Close the rear of a dry camera housing against 25 MPa of sea water, and carry the camera on the inner side.

Datum: centre of the housing's rear end face, y up, sizes in mm.
- Housing: 130 outside, bore 108, four M4 threads at radius 59.5 on the diagonals. A 3 mm dowel stands 13 proud at (0, 59.5).
- The camera's bracket bears 16 inside the end face and stays within x ±30, y −46 to +24. It takes two M4 screws at (±14, 18) and two 3 mm pins, pressed 5 deep into your part at (±14, −8).
- Two 7/16-20 UNF fittings, stems 12 long, 19 across flats.
- A loose foam block with a 131 bore surrounds the housing and must not slide off rearwards.
- The next housing's axis is 156 away, with the same part.
- A zinc anode, 44 across, on an M6 screw.

It must come out with hand tools. We need 40 a year.

The part is round and has to seal, so I turn it from 6061-T6 bar, mill the holes and anodise it. The anode's M6 thread is masked for this: the film insulates, and the zinc protects the cap only if its screw touches bare metal.

The flange is 146 mm across. It overlaps the foam's bore by 7.5 mm all round and leaves 10 mm to the next cap. Flange and spigot are 16 mm each, so the middle is 32 mm thick: 1.24 × 25 × (60/32)² = 109 MPa before the port holes, against a yield of about 276.

The O-ring groove's floor lies 2 mm inside the bore, which squeezes a 2.5 mm cord by 20%.

The two ports sit at (±18, 32), above the bracket, threaded 14 mm deep for the 12 mm stems. All other threads in the sealed area are blind, so only the ports pass through. The 3.02 mm dowel hole sets the cap's angle.

Two M4 jacking holes let the cap's own screws push it out against the O-ring's grip.

CAD program (FreeCAD, mm):

```python
"""Camera cap."""

import FreeCAD as App
import Part
from FreeCAD import Vector
from math import cos, radians, sin

CAMERA_BORE = 108
CAMERA_CAP_D, CAMERA_CAP_SCREW_R = 146, 59.5
CAMERA_PORTS = ((18, 32), (-18, 32))
CAP_T = 16
SPIGOT = 16
SLED_SCREW = (14, 18)
SLED_PIN = (14, -8)
DOWEL_D = 3
LOCATING_PIN = (8, 5)
PORT_D, PORT_DEPTH = 11.11, 14  # 7/16-20 UNF, for micro circular wet-mate connectors
PITCH = {4: 0.7, 6: 1}
TAP_DRILL = {4: 3.3, 6: 5, PORT_D: 9.9}
CLEARANCE = {4: 4.5}
CORD = 2.5  # of 90 Shore A, for 25 MPa
GLANDS = {CORD: (2, 3.4)}  # cord: depth from the bore, width
UP, DOWN = Vector(0, 0, 1), Vector(0, 0, -1)


def polar(r, angle):
    return r * cos(radians(angle)), r * sin(radians(angle))


def circle_of(r, count, first=0):
    return [polar(r, first + 360 * k / count) for k in range(count)]


def both_halves(corner):
    u, v = corner
    return [(u, v), (-u, v)]


def bore(at, way, d, depth, drill=0, pilot=0):
    """The tools for a hole from its mouth into the piece, with a drill that may go ahead of a tap or reamer."""
    at = Vector(*at)
    tools = [Part.makeCylinder(d / 2, depth + 0.5, at - way * 0.5, way)]
    if pilot > depth:
        tools.append(Part.makeCylinder(drill / 2, pilot, at, way))
    return tools


def clear(at, way, thread, depth):
    return bore(at, way, CLEARANCE[thread], depth)


def tapped(at, way, thread, depth, pilot=None):
    return bore(at, way, thread, depth, TAP_DRILL[thread], pilot or depth + 3 * PITCH[thread])


def port(at, way, wall):
    return tapped(at, way, PORT_D, PORT_DEPTH, wall)


def dowel_seat(at, way, depth):
    d = DOWEL_D - 0.02
    return bore(at, way, d, depth + 1.5, d - 0.2, depth + 2)


def dowel_hole(at, way, depth):
    return bore(at, way, DOWEL_D + 0.02, depth)


CAMERA_CAP_SCREWS = circle_of(CAMERA_CAP_SCREW_R, 4, 45)


def spigot(seat, length, cord, grooves):
    """The outside of a spigot from its shoulder to its end, with O-ring grooves that begin at these heights."""
    r, (depth, width) = seat / 2 - 0.04, GLANDS[cord]
    corners = [(r, 0)]
    for z in grooves:
        corners += [(r, z), (seat / 2 - depth, z), (seat / 2 - depth, z + width), (r, z + width)]
    return [*corners, (r, length - 1), (r - 1, length)]


def cap_section(d, thickness, seat, length, cord, grooves):
    """An end cap: its shoulder lies on z = 0 and its spigot points to +z."""
    return [(0, -thickness), (d / 2 - 1, -thickness), (d / 2, 1 - thickness), (d / 2, 0),
            *spigot(seat, length, cord, grooves), (0, length)]


def cap(corners, holes):
    points = [Vector(r, 0, z) for r, z in corners]
    section = Part.Face(Part.makePolygon(points + points[:1]))
    end = section.revolve(Vector(0, 0, 0), Vector(0, 0, 1), 360)
    return end.cut([tool for hole in holes for tool in hole])


def anode_hole(thickness):
    return tapped((0, 0, -thickness), UP, 6, 12)


def jacking_holes(spots, thread, thickness):  # a cap's own screws, driven in here, push it out of its tube
    half = thickness / 2
    return [hole for p in spots for hole in (clear((*p, -thickness), UP, thread, half),
                                             tapped((*p, -half), UP, thread, half, half))]


CAP_GROOVE = 8
CAMERA_CAP = cap_section(CAMERA_CAP_D, CAP_T, CAMERA_BORE, SPIGOT, CORD, [CAP_GROOVE])
SLED_SCREWS, SLED_PINS = both_halves(SLED_SCREW), both_halves(SLED_PIN)
CAMERA_CAP_HOLES = [
    *[clear((*p, -CAP_T), UP, 4, CAP_T) for p in CAMERA_CAP_SCREWS],
    *[port((*p, -CAP_T), UP, CAP_T + SPIGOT) for p in CAMERA_PORTS],
    *[tapped((*p, SPIGOT), DOWN, 4, 10) for p in SLED_SCREWS],
    *[dowel_seat((*p, SPIGOT), DOWN, LOCATING_PIN[1]) for p in SLED_PINS],
    anode_hole(CAP_T),
    dowel_hole((0, CAMERA_CAP_SCREW_R, -CAP_T), UP, CAP_T),
    *jacking_holes(circle_of(CAMERA_CAP_SCREW_R, 2), 4, CAP_T),
]

result = cap(CAMERA_CAP, CAMERA_CAP_HOLES)
Part.show(result)
```
